Design the floor of a racing quadcopter; it also carries the motors. Origin: centre of the board pattern, nose toward −x.

- Motors on top at (−78.5, ±78) and (70.5, ±70): 28 mm bell, M3 threads on a 16 × 19 mm cross along x and y, either way round, 6 mm shaft clip below. Shield the bells ahead and behind.
- Spacers on top, 5.5 mm hexagon, M3 screws from below: (−56.3, ±13.5) and (31.5, ±11).
- Board posts, M3 from below: 30.5 mm square.
- Camera side plates: tabs 6.8 mm long in x, 1.5 mm thick, entering 3.8 mm from above at (−47.3, ±15).
- A 20 mm battery strap, and leads passing to the underside.

Each motor lifts 10 N; a hard landing puts 100 N up on one. Keep it under 60 g. Our router can't take carbon or glass fibre. We need 3,000 a year, for wet fields.

The knock is the worst load, but the mass limit decides the sheet. I use 4 mm phenolic laminate, routed in one set-up, with arms and centre in one piece so that no joint carries the bending.

The arms are 16 mm wide and plain to about 65 mm from the motor. Thrust gives 10 × 65 / 42.7 = 15 MPa. The knock gives 152 MPa, which this laminate won't survive. A 6 mm sheet might, but weighs about 80 g; even 5 mm, which would still see 98 MPa, weighs about 67 g. I report that shortfall; 3.5 mm carbon-epoxy cut elsewhere would close it: it would see 199 MPa, against a bending strength of some 500 MPa, and weigh about 53 g, where 4 mm comes to about 60 g. The camera tabs would then stand out 0.3 mm below, less than the screw heads.

A 28 mm radius joins the arms at each side. The rear roots get only 1.9 mm, the most that fits beside the spacer ears.

Motor slots 3.2 mm wide cover both screw circles, around an 8 mm clip hole. Guards sweep out past the 29.5 mm pads. Tab slots are 8 × 1.6 mm with a 0.3 mm lead-in. Windows round a diagonal cross save mass between the board posts, and two 12 mm holes pass leads.

CAD program (build123d, mm):

```python
"""Bottom plate."""

from math import cos, radians, sin, sqrt
from build123d import *

BOTTOM_T = 4
THIN_T = 1.5  # camera plates
STRAP_SLOT = (22.5, 2)  # for a 20 mm battery strap
TIE_SLOT = (3.5, 2)  # for a 2.5 mm cable tie
TIE_SLOT_R = 0.8
M3_HOLE = 3.2  # ISO 273, fine
FRONT_MOTOR = (-78.5, 78)
REAR_MOTOR = (70.5, 70)
MOTOR_BOLT_CIRCLES = (16, 19)  # 16 x 19 M3 cross of 2204 to 2206 motors, either way round
MOTOR_SLOT_R = sum(MOTOR_BOLT_CIRCLES) / 4
MOTOR_SHAFT_HOLE = 8  # room for the shaft's circlip
PAD_R = 14.75
ARM_W = 16
ARM_ANGLE = 45
ARM_EDGE = ARM_W / 2 / sin(radians(ARM_ANGLE))  # from an arm's centre line to its edge, along x or y
ARM_BLEND_R = 12  # arm into pad
GUARD_ROOT_ANGLE = 24  # where the guard leaves the pad's circle
GUARD_TIP = (21.5, 4)  # from the motor's axis, outward
GUARD_HEEL = 21  # down the arm, where the guard's sweep ends
GUARD_SWEEP_R = 45
GUARD_TIP_R = 1.8
GUARD_ROOT_R = 4
FRONT_STANDOFF = (-56.3, 13.5)
REAR_STANDOFF = (31.5, 11)
EAR_R = 4
NOSE_HALF_W = FRONT_STANDOFF[1] + EAR_R
FORK_HALF_W = FRONT_STANDOFF[1] - EAR_R
TAIL_HALF_W = REAR_STANDOFF[1] + EAR_R
NOSE_X = -52
NOSE_R = 2.5
TAIL_X = 34
TAIL_R = 3
FRONT_ROOT_R = 5
SIDE_ROOT_R = 28
REAR_ROOT_R = 1.9
STACK = 30.5  # flight controller pattern, 30.5 x 30.5 M3
BOTTOM_STRAP_Y = 17.5
WIRE_HOLE_D = 12
WIRE_HOLE_X = 22
NOSE_HOLE_D = 3
NOSE_HOLE_X = -47
NOSE_HOLE_Y = 7
NOSE_HOLE_PITCH = 6.5
NOSE_HOLE_COUNT = 3
BOTTOM_TIE = (28.3, 7)
TRUSS_SIZE = 20  # four windows round a diagonal cross
TRUSS_BAR = 4
TRUSS_R = 2
CAMERA_GAP = 28.5  # takes a full-size FPV camera, 28 to 28.5 over its mounting bosses
CAMERA_PLATE_Y = (CAMERA_GAP + THIN_T) / 2
TAB_X = (-47.3, -31.3)  # the camera plates' tabs; only the first enters this plate
TAB_SLOT = (8, THIN_T + 0.1)  # cut 0.1 over the thin sheet as gauged: a plate can't lean far enough to stay leaning
BOTTOM_SLOT_LEAD_IN = 0.3


def polar(radius, angle, centre=(0, 0)):
    return centre[0] + radius * cos(radians(angle)), centre[1] + radius * sin(radians(angle))


def both_sides(*points):
    return [(x, side * y) for x, y in points for side in (-1, 1)]


def round_corners(sketch, *corners):
    """Rounds the sketch's corner at each (point, radius)."""
    for point, radius in corners:
        fillet(sketch.vertices().sort_by_distance(point)[0], radius)


STANDOFFS = both_sides(FRONT_STANDOFF, REAR_STANDOFF)
MOTORS = both_sides(FRONT_MOTOR, REAR_MOTOR)
STACK_HOLES = both_sides((-STACK / 2, STACK / 2), (STACK / 2, STACK / 2))
NOSE_HOLES = both_sides(*((NOSE_HOLE_X + k * NOSE_HOLE_PITCH, NOSE_HOLE_Y) for k in range(NOSE_HOLE_COUNT)))
BOTTOM_TAB_SLOTS = both_sides((TAB_X[0], CAMERA_PLATE_Y))


def arm_sketch(length):
    """A rear arm with its pad and swept guard, about the motor's axis."""
    def on_arm(down, side):
        return polar(side * ARM_W / 2, ARM_ANGLE + 90, polar(-down, ARM_ANGLE))

    neck = on_arm(sqrt(PAD_R**2 - (ARM_W / 2) ** 2), 1)
    heel = on_arm(GUARD_HEEL, -1)
    guard_root = polar(PAD_R, GUARD_ROOT_ANGLE)
    with BuildSketch() as arm:
        with BuildLine():
            Polyline(heel, on_arm(length, -1), on_arm(length, 1), neck)
            ThreePointArc(neck, (0, PAD_R), guard_root)
            Line(guard_root, GUARD_TIP)
            RadiusArc(GUARD_TIP, heel, GUARD_SWEEP_R)
        make_face()
        round_corners(arm, (neck, ARM_BLEND_R), (heel, ARM_BLEND_R), (guard_root, GUARD_ROOT_R), (GUARD_TIP, GUARD_TIP_R))
    return arm.sketch


def truss_sketch():
    """Four three-cornered windows that leave a diagonal cross."""
    with BuildSketch() as truss:
        Rectangle(TRUSS_SIZE, TRUSS_SIZE)
        for angle in (-45, 45):
            Rectangle(2 * TRUSS_SIZE, TRUSS_BAR, rotation=angle, mode=Mode.SUBTRACT)
        fillet(truss.vertices(), TRUSS_R)
    return truss.sketch


def side_web():
    """The web between a front and a rear arm, hollowed by one large radius."""
    crotch = (0, ARM_EDGE + FRONT_MOTOR[0] + FRONT_MOTOR[1])
    centre = (0, crotch[1] + SIDE_ROOT_R / sin(radians(ARM_ANGLE)))
    front, rear = polar(SIDE_ROOT_R, 270 - ARM_ANGLE, centre), polar(SIDE_ROOT_R, 270 + ARM_ANGLE, centre)
    with BuildSketch() as web:
        with BuildLine():
            Polyline(front, (0, 0), rear)
            RadiusArc(rear, front, SIDE_ROOT_R)
        make_face()
    return web.sketch


def bottom_outline():
    front_arm = Pos(FRONT_MOTOR) * arm_sketch(FRONT_MOTOR[1] / sin(radians(ARM_ANGLE))).mirror(Plane.YZ)
    rear_arm = Pos(REAR_MOTOR) * arm_sketch(REAR_MOTOR[1] / sin(radians(ARM_ANGLE)))
    web = side_web()
    with BuildSketch() as outline:
        Polygon((NOSE_X, 0), (TAIL_X, 0), (TAIL_X, REAR_STANDOFF[1]), (REAR_STANDOFF[0], TAIL_HALF_W), (0, TAIL_HALF_W), (0, NOSE_HALF_W),
                (FRONT_STANDOFF[0], NOSE_HALF_W), (FRONT_STANDOFF[0], FORK_HALF_W), (NOSE_X, FORK_HALF_W), align=None)
        with Locations(FRONT_STANDOFF, REAR_STANDOFF):
            Circle(EAR_R)
        add([front_arm, rear_arm])
        split(bisect_by=Plane.XZ, keep=Keep.BOTTOM)
        round_corners(outline, ((NOSE_X, FORK_HALF_W), NOSE_R), ((-NOSE_HALF_W - ARM_EDGE, NOSE_HALF_W), FRONT_ROOT_R),
                      ((TAIL_HALF_W + ARM_EDGE, TAIL_HALF_W), REAR_ROOT_R), ((TAIL_X, REAR_STANDOFF[1] - EAR_R), TAIL_R))
        add(web)
        mirror(about=Plane.XZ)
    return outline.sketch


outline, truss = bottom_outline(), truss_sketch()
with BuildPart() as plate:
    extrude(outline, amount=BOTTOM_T, dir=(0, 0, 1))
    with BuildSketch():  # motor seats
        with Locations(*MOTORS):
            Circle(MOTOR_SHAFT_HOLE / 2)
            with PolarLocations(MOTOR_SLOT_R, 4):
                SlotCenterToCenter((MOTOR_BOLT_CIRCLES[1] - MOTOR_BOLT_CIRCLES[0]) / 2, M3_HOLE)
    extrude(amount=BOTTOM_T, mode=Mode.SUBTRACT)
    with BuildSketch():  # windows, wire holes and slots
        add(truss)
        with GridLocations(2 * WIRE_HOLE_X, 0, 2, 1):
            Circle(WIRE_HOLE_D / 2)
        with Locations(*both_sides((0, BOTTOM_STRAP_Y))):
            SlotOverall(*STRAP_SLOT)
        with Locations(*both_sides(BOTTOM_TIE)):
            RectangleRounded(*TIE_SLOT, TIE_SLOT_R)
    extrude(amount=BOTTOM_T, mode=Mode.SUBTRACT)
    with BuildSketch(), Locations(*BOTTOM_TAB_SLOTS):  # camera plate slots
        SlotOverall(*TAB_SLOT)
    extrude(amount=BOTTOM_T, mode=Mode.SUBTRACT)
    chamfer(plate.edges(Select.LAST).group_by(Axis.Z)[-1], BOTTOM_SLOT_LEAD_IN)
    with Locations(*STANDOFFS, *STACK_HOLES):
        Hole(M3_HOLE / 2)
    with Locations(*NOSE_HOLES):
        Hole(NOSE_HOLE_D / 2)

result = plate.part
```
